You are designing the lower deck of a 3 kg quadcopter's body. Datum: its centre, x to the side, y to the rear, in mm.

- Four arm clamps on the diagonals at radius 76.5. Each has a boss of 8.8 x 7.8, long side radial, and four M3 screws, 12 radially by 22 across.
- Two legs at x = ±55.25. Each has a 15.8 spigot and four M3 screws at 24.5 x 27.
- Four rail hangers at (±30, ±50), each with two M2.5 screws 14 apart in x.
- Boards and accessories with M3 screws at 45 x 45, 30.5 x 30.5 and 42.5 x 58.
- A snap-in plug holder, 10.7 x 18.3, at (46, 29.5). Its barbs catch 2.2 above the underside.

Leads must pass through near the front and rear edges. In a hard landing each leg pushes up with 75 N, 73 mm outboard of its screw centre. Use is outdoors and dry; we need 4,000 a year.

The legs decide the material. Each turns 75 N x 73 mm = 5.5 N m into the deck. The weakest line runs through the centre, where the lead openings and a 5 mm centre hole leave 91 mm of width. At 2 mm thickness the stress is 6 x 5,500/(91 x 4) = 91 MPa, before peaks at the holes. Aluminium 7075-T6 carries that with a wide margin, and 2 mm also suits the holder's barbs.

The plate is flat and full of openings, so it is laser-cut, which needs no die at 4,000 a year. Tumbling takes off the edges that would cut leads, and it is then anodised.

The outline is a 144 mm square with corners cut by 21 mm, which leaves 2.9 mm outside the outermost clamp screws. Boss windows have 0.2 mm of play all round. The leg windows are 16 mm, only 0.1 mm a side, because they centre the legs. Two egg-shaped and four oval openings pass leads, and two small slots take cable ties.

The model, in CadQuery:

```python
"""Bottom plate."""

import math
import cadquery as cq

M25_CLEAR, M3_CLEAR = 2.7, 3.2
PLAY = 0.2  # round what is located in or by a moulding
SHEET = 2
PLATE_W = 144
PLATE_CORNER = 21
ACCESSORY_GRID = (42.5, 58)
HANGER_HOLE = 4.2
OVAL, OVAL_GRID = (18, 9.5), (34.5, 126)
EGG = ((42, 8), (53, 5))  # place along y and radius of the two ends
TIE_SLOT, TIE_SLOT_X, CENTRE_HOLE, LEG_WINDOW = (10, 2.5), 12, 5, 16
STACK_PITCH = 30.5
CLAMP_R, CLAMP_GRID = 76.5, (12, 22)
CLAMP_BOSS = (8.8, 7.8)
SOCKET_X, SOCKET_GRID = 55.25, (24.5, 27)
RAIL_PITCH = 60
HANGER_SCREWS = 14
HANGER_Y = 50
PDB_PITCH = 45
HOLDER_AT = (46, 29.5)
HOLDER_WINDOW = (11, 18.6)
SIDES = (1, -1)


def grid(x, y, at=(0, 0)):
    """The four corners of a pattern x by y."""
    return [(at[0] + i * x / 2, at[1] + j * y / 2) for i in SIDES for j in SIDES]


def window(x, y, radius):
    """A cutter for a window with rounded corners."""
    return cq.Workplane("XY").box(x, y, SHEET, centered=(True, True, False)).edges("|Z").fillet(radius)


def centre_plate():
    """The outline, with clamp windows and the screw holes for clamps, legs and hangers."""
    body = (
        cq.Workplane("XY")
        .box(PLATE_W, PLATE_W, SHEET, centered=(True, True, False))
        .edges("|Z")
        .chamfer(PLATE_CORNER)
        .edges("|Z")
        .fillet(4)
    )
    clamp = (
        window(CLAMP_BOSS[0] + 2 * PLAY, CLAMP_BOSS[1] + 2 * PLAY, 1.5)
        .pushPoints(grid(*CLAMP_GRID))
        .circle(M3_CLEAR / 2)
        .extrude(SHEET)
        .translate((CLAMP_R, 0, 0))
    )
    for turn in (45, 135, 225, 315):
        body = body.cut(clamp.rotate((0, 0, 0), (0, 0, 1), turn))
    body = body.faces(">Z").workplane(origin=(0, 0, 0))
    for side in SIDES:
        body = (
            body.pushPoints(grid(*SOCKET_GRID, at=(side * SOCKET_X, 0)))
            .hole(M3_CLEAR)
            .pushPoints(grid(HANGER_SCREWS, 2 * HANGER_Y, at=(side * RAIL_PITCH / 2, 0)))
            .hole(M25_CLEAR)
        )
    return body


def egg():
    """A cable opening: two arcs and their tangents."""
    (y0, r0), (y1, r1) = EGG
    lean = math.asin((r0 - r1) / (y1 - y0))
    low, high = (r0 * math.cos(lean), y0 + r0 * math.sin(lean)), (r1 * math.cos(lean), y1 + r1 * math.sin(lean))
    return (
        cq.Workplane("XY")
        .moveTo(*low)
        .lineTo(*high)
        .threePointArc((0, y1 + r1), (-high[0], high[1]))
        .lineTo(-low[0], low[1])
        .threePointArc((0, y0 - r0), low)
        .close()
        .extrude(SHEET)
    )


plate = centre_plate()
for turn in (0, 180):
    plate = plate.cut(egg().rotate((0, 0, 0), (0, 0, 1), turn))

plate = (
    plate.pushPoints(grid(*OVAL_GRID))
    .slot2D(*OVAL)
    .cutThruAll()
    .pushPoints([(side * SOCKET_X, 0) for side in SIDES])
    .hole(LEG_WINDOW)
    .pushPoints([(side * TIE_SLOT_X, 0) for side in SIDES])
    .slot2D(*TIE_SLOT, 90)
    .cutThruAll()
    .pushPoints(grid(PDB_PITCH, PDB_PITCH) + grid(STACK_PITCH, STACK_PITCH) + grid(*ACCESSORY_GRID))
    .hole(M3_CLEAR)
    .pushPoints(grid(RAIL_PITCH, 2 * HANGER_Y))
    .hole(HANGER_HOLE)
    .pushPoints([(0, 0)])
    .hole(CENTRE_HOLE)
    .cut(window(*HOLDER_WINDOW, 1.2).translate((*HOLDER_AT, 0)))
)

result = plate
```
